The forearm of a welding robot is rolled by a hollow reducer, whose input is belt-driven. Design the driven pulley. Measure from the end face of the reducer's hollow shaft, positive away from the reducer.

- Hollow shaft: 45 mm outside, 36 mm bore, stands 16 mm out of the still case; six M3 threads, 6 mm deep, on a 40.5 mm circle.
- Belt: HTD 3M, 9 mm wide, 384 mm long, centred at +41 mm; 48-tooth motor pulley with flanges, 111 mm away.
- A motor plate fills +18 to +28 mm. Its 60 mm hole is slipped over the finished pulley, and may then stand 3 mm off centre.
- A separate 28 mm shaft spins through the middle.
- Torque 4.7 N m at peak, belt pull about 200 N, 4,150 rpm.
- Dry, inside a closed housing, 5 to 45 °C.
- 250 a year.

Belt length and centre distance call for 60 teeth, which gives a tip diameter of 56.5 mm. That passes the plate's 60 mm hole. Behind the teeth the hub is 53 mm, because the shifted plate leaves only 54 mm round the axis.

The belt pulls 41 mm beyond the shaft's end, so a plain bore with a set screw would let the pulley tilt. Instead the bore grips 14 mm of the shaft, and a 5 mm web is drawn against the end face by six M3. The pull adds only 4 × 200 × 0.041 / (6 × 0.0405) = 135 N to the worst screw.

A 47 mm well reaches the screw heads from the open end and leaves a light tube of 3 mm wall. The web's 34 mm hole clears the 28 mm shaft by 3 mm. Aluminium is enough at these loads. The piece is turned, and its grooves are milled. It has no flanges, since the motor pulley guides the belt.

The model, in build123d:

```python
"""Axis 4 pulley. Z runs away from the reducer, from the hub's end next to its case; the end face of the hollow shaft, from which the brief measures, lies at Z = 14.
The places in WAVE_4 and BELT_4 are counted from the robot's elbow axis, 121 mm beyond that face."""

import math
from types import SimpleNamespace as Sizes
from build123d import *

LEAD_IN = 0.5
PITCH = {3: 0.5, 4: 0.7, 5: 0.8, 6: 1, 8: 1.25, 10: 1.5, 12: 1.75}
CLEARANCE = {3: 3.4, 4: 4.5, 5: 5.5, 6: 6.6, 8: 9, 10: 11, 12: 13.5, 16: 18}
WAVE_4 = Sizes(name="hollow strain wave reducer 32, 50:1, with crossed roller bearing", ratio=50, face=-202, output=115, circle=100, case=142, case_from=-186, seat=-171, case_circle=132,
               pilot=118, rear=-137, rear_circle=96, shaft=45, bore=36, shaft_end=-121, shaft_circle=40.5)
BELT_PITCH = 3
BELT_LINE = 0.38
GROOVE = (2, 1.2)
BELT_4 = Sizes(name="toothed belt HTD 384-3M-9", motor=48, driven=60, width=9, x=-80, distance=111)


def polar(radius, angle, u=0, v=0):
    return u + radius * math.cos(math.radians(angle)), v + radius * math.sin(math.radians(angle))


def around(d, angles):
    """Points on a bolt circle: at the angles given, or so many evenly spaced."""
    return [polar(d / 2, a) for a in ([360 * k / angles for k in range(angles)] if isinstance(angles, int) else angles)]


def band(circles):
    """The outline that wraps circles (u, v, radius) anticlockwise; a negative radius rounds an inside corner."""
    pairs = list(zip(circles, [*circles[1:], circles[0]]))
    normals = [math.degrees(math.atan2(b[1] - a[1], b[0] - a[0]) - math.acos((a[2] - b[2]) / math.dist(a[:2], b[:2]))) for a, b in pairs]
    edges = []
    for k, ((u, v, r), b) in enumerate(pairs):
        start, end = normals[k - 1], normals[k]
        turn = (end - start) % 360 if r > 0 else -((start - end) % 360)
        edges.append(Edge.make_three_point_arc(*(polar(r, start + turn * f, u, v) for f in (0, 0.5, 1))))
        edges.append(Edge.make_line(polar(r, end, u, v), polar(b[2], end, *b[:2])))
    return Wire(edges)


def patch(circles, on=Plane.XY):
    return on * Face(band(circles))


def polygon(points, on=Plane.XY):
    return on * Face(Wire.make_polygon(points))


def level(z):
    return Plane.XY.offset(z)


def broken(points):
    """The corners of a half section (radius, z); a third number chamfers that corner."""
    out = []
    for a, b, c in zip([points[-1], *points], points, [*points[1:], points[0]]):
        out += [tuple(p + (q - p) * b[2] / math.dist(b[:2], n[:2]) for p, q in zip(b[:2], n[:2])) for n in (a, c)] if len(b) > 2 else [b]
    return out


def half_section(points):
    return polygon(broken(points), Plane.XZ)


def spun(points, at=Location()):
    """A half section turned about the Z axis of a place."""
    return at * Solid.revolve(half_section(points), 360, Axis.Z)


def rod(d, start, end, at=Location()):
    return at * Solid.make_cylinder(d / 2, abs(end - start), level(min(start, end)))


def cut(*solids):
    add(list(solids), mode=Mode.SUBTRACT, clean=False)


def along(axis, at=(0, 0, 0), x=None):
    """A place whose Z lies along axis."""
    return Location(Plane(at, x_dir=x or ((0, 1, 0) if abs(axis[0]) > 0.9 else (1, 0, 0)), z_dir=axis))


def on(place, points, z=0):
    return [tuple((place * Pos(u, v, z)).position) for u, v in points]


def holes(points, into, d, depth, kind="drill", through=True, counterbore=None, countersink=None, above=0, pitch=None):
    """Like holes that start at points and run along into; above is the height of the metal that a counterbore clears over them, and pitch that of a fine thread."""
    return Sizes(points=points, into=into, d=d, depth=depth, kind=kind, through=through, counterbore=counterbore, countersink=countersink, above=above, pitch=pitch or PITCH.get(d))


def pilot_hole(h):
    """Diameter and full depth of the drill that goes first."""
    if h.kind in ("drill", "spot face"):
        return h.d, h.depth
    d, more = (round(h.d - h.pitch + 0.01, 1), 2 * h.pitch) if h.kind == "tap" else (round(h.d - 0.2, 1), 1)
    return d, h.depth + (0 if h.through else more)


def drill(groups):
    """Cuts the holes from the piece that is being built."""
    tools = []
    for h in groups:
        d, depth = pilot_hole(h)
        mouth = [(h.d / 2, 0)]
        if h.counterbore:
            mouth = [(h.counterbore[0] / 2, -h.above), (h.counterbore[0] / 2, h.counterbore[1]), (h.d / 2, h.counterbore[1])]
        if h.countersink:
            mouth = [(h.countersink / 2, 0), (h.d / 2, (h.countersink - h.d) / 2)]
        tip = [(0, h.depth)] if h.through else [*([(d / 2, h.depth), (d / 2, depth)] if depth > h.depth else []), (0, depth + d / 2 / math.tan(math.radians(70)))]
        tool = spun([(0, mouth[0][1]), *mouth, (h.d / 2, h.depth), *tip])
        tools += [along(h.into, p) * tool for p in h.points]
    cut(*tools)


def mill(pockets):
    """Cuts the pockets from the piece that is being built."""
    tools = []
    for p in pockets:
        if isinstance(p.outline, list):
            tool = Solid.extrude(patch(p.outline), (0, 0, p.high))
            tools.append(p.at * (tool - rod(p.island, -1, p.high + 1) if p.island else tool))
        else:
            r, hub = p.outline / 2, p.island / 2
            wall = [(r, p.lead - LEAD_IN), (r + LEAD_IN, p.lead), (r + LEAD_IN, p.high)] if p.lead and not hub else [(r, p.high)]
            boss = [(hub - LEAD_IN, p.high), (hub - LEAD_IN, p.lead), (hub, p.lead - LEAD_IN)] if p.lead and hub else [(hub, p.high)]
            tools.append(spun([(hub, 0), (r, 0), *wall, *boss], p.at))
    cut(*tools)


Z = (0, 0, 1)
HERE = Location()


def make_turned(section, cross_holes=(), flats=()):
    """A turned piece, its flats and its holes."""
    with BuildPart() as piece:
        revolve(half_section(section), Axis.Z)
        if flats:
            mill(flats)
        if cross_holes:
            drill(cross_holes)
    return piece.part


def pulley_radius(teeth):
    return teeth * BELT_PITCH / math.pi / 2 - BELT_LINE


def groove_points(teeth):
    return around(2 * (pulley_radius(teeth) - GROOVE[1]) + GROOVE[0], teeth)


def make_pulley(section, teeth, start, end, cross_holes=(), flats=()):
    with BuildPart() as pulley:
        add(make_turned(section, cross_holes, flats))
        cut(*(rod(GROOVE[0], start, end, Pos(u, v)) for u, v in groove_points(teeth)))
    return pulley.part


PULLEY_4_X = WAVE_4.rear + 2
PULLEY_4_HUB = 53
PULLEY_WIDTH = 11
PULLEY_4_WEB = Sizes(bore=34, thick=5, well=47)  # six M3 draw it against the end of the reducer's hollow shaft
PULLEY_4_GRIP, PULLEY_4_SCREWS = WAVE_4.shaft_end - PULLEY_4_X, around(WAVE_4.shaft_circle, 6)
PULLEY_4_TEETH = (BELT_4.x - PULLEY_4_X - PULLEY_WIDTH / 2, BELT_4.x - PULLEY_4_X + PULLEY_WIDTH / 2)


def pulley_4_section():
    (start, end), tip, hub, grip = PULLEY_4_TEETH, pulley_radius(BELT_4.driven), PULLEY_4_HUB / 2, PULLEY_4_GRIP
    well, bore, seat = PULLEY_4_WEB.well / 2, PULLEY_4_WEB.bore / 2, grip + PULLEY_4_WEB.thick
    return [(WAVE_4.shaft / 2, 0, LEAD_IN), (hub, 0, 0.5), (hub, start), (tip, start), (tip, end), (well, end, 0.5), (well, seat), (bore, seat), (bore, grip), (WAVE_4.shaft / 2, grip)]


def pulley_4_holes():
    return [holes(on(HERE, PULLEY_4_SCREWS, PULLEY_4_GRIP), Z, CLEARANCE[3], PULLEY_4_WEB.thick)]


result = make_pulley(pulley_4_section(), BELT_4.driven, *PULLEY_4_TEETH, pulley_4_holes())
```
